- Job: the warm, natural surface under the thumb on a steel nail clipper's handle.
- It lies in a pocket 0.55 mm deep, flush with the steel round it. The pocket's floor has 0.2 mm corner radii.
- Pocket outline, x along the handle and y across, in mm: corners (4.8, −5.7) radius 1.2; (13.1, 5.6) radius 2.5; (52.8, 4.1) radius 2.7; (59.8, −3.3) radius 0.9. The long sides bow through (30, ±5.2), the tail through (57.2, 0.2). The front is straight.
- Thumb pressure up to 100 N; wet hands and steam.
- It goes in last and must never come loose.
- 200,000 a year.

Beech veneer gives the warm surface in a pocket this shallow. At 0.5 mm it leaves 0.05 mm for glue and comes out flush. The pocket's floor carries the thumb's force, so the wood needs no strength of its own.

The outline follows the pocket, drawn in by 0.25 mm all round. Wood swells mostly across the grain, so the grain runs lengthwise and the swelling falls across the 11 mm width, where the two gaps add up to 0.5 mm. The same gap clears the 0.2 mm radius at the pocket's floor, so the veneer lies flat.

Laser cutting follows the bowed sides and round corners without a press tool. The face and rim are varnished against water, and the back stays bare for the glue.

CAD program (FreeCAD, mm):

```python
"""Inlay."""

import FreeCAD as App
import Part
from FreeCAD import Vector

POCKET = [(4.8, -5.7, 1.2), (30, 5.2), (59.8, -3.3, 0.9), (57.2, 0.2), (52.8, 4.1, 2.7), (13.1, 5.6, 2.5)]
INLAY_GAP = 0.25  # room for the wood to swell
INLAY_T = 0.5


def outline(points):
    """A handle-shaped outline with a slanted, bowed tail."""
    near, bow, tip, tail, corner, far = (Vector(p[0], p[1], 0) for p in points)
    return Part.Wire([
        Part.Arc(near, Vector(bow.x, -bow.y, 0), tip).toShape(),
        Part.Arc(tip, tail, corner).toShape(),
        Part.Arc(corner, bow, far).toShape(),
        Part.LineSegment(far, near).toShape(),
    ])


inlay = Part.Face(outline(POCKET)).makeOffset2D(-INLAY_GAP).extrude(Vector(0, 0, INLAY_T))

# the gap comes off the pocket's corner radii too
for x, y, radius in (p for p in POCKET if len(p) == 3):
    corner = Vector(x, y, INLAY_T / 2)
    edge = min(inlay.Edges, key=lambda e: e.CenterOfMass.distanceToPoint(corner))
    inlay = inlay.makeFillet(radius - INLAY_GAP, [edge])

result = inlay
Part.show(result)
```
